A holding brake grips its servo motor's shaft through this piece, whose outside must fit and let slide a 5 mm thick disc with a hexagonal hole 22.1 mm across flats. It sits on a 14.53 mm shaft seat that starts at a 17 mm shoulder and is 13 mm long; from that shoulder the disc runs at 2 to 7 mm. The brake is pushed over it blind from the far end, and before that the piece itself passes through a 29 mm opening. It must pass on 3 N m both ways without play on the shaft, at up to 6000 rpm, in 3,000 motors a year.

The disc fixes a 22 mm hexagon, and C45 is sold as bar in that section, so the flats need no cutting. The bar is sawn, bored and chamfered, and the bore is ground.

The 14.5 mm bore is 0.03 mm smaller than the shaft seat. At a friction of 0.12 this press fit carries about 50 N m, far above the brake's 3 N m, so no key is needed and there is no play to hammer out. Chamfers of 0.3 mm at both ends start the pressing.

A length of 12 mm nearly fills the seat. A 45° cone at the far end cuts the hexagon's corners back by 2.2 mm, so the disc finds its way on unseen. The corners are whole again well before the disc's working place. They measure 25.4 mm across and clear the 29 mm opening.

The part in CadQuery (millimetres):

```python
"""Brake hub."""

import math

import cadquery as cq

HUB_SEAT_D = 14.5
HUB_AF = 22
HUB_L = 12
HUB_LEAD_IN = 0.3


def lathe(points):
    """Half section, as (radius, z), for a revolve about Z."""
    return cq.Workplane("XZ").polyline(points).close().revolve(360, (0, 0, 0), (0, 1, 0))


r = HUB_SEAT_D / 2
hub = (
    cq.Workplane("XY")
    .polygon(6, HUB_AF / math.cos(math.pi / 6))
    .extrude(HUB_L)
    .intersect(
        lathe([
            (r + HUB_LEAD_IN, 0),
            (HUB_AF, 0),
            (HUB_AF, HUB_L - HUB_AF / 2 - 0.5),
            (HUB_AF / 2 - 0.5, HUB_L),
            (r + HUB_LEAD_IN, HUB_L),
            (r, HUB_L - HUB_LEAD_IN),
            (r, HUB_LEAD_IN),
        ])
    )
)

result = hub
```
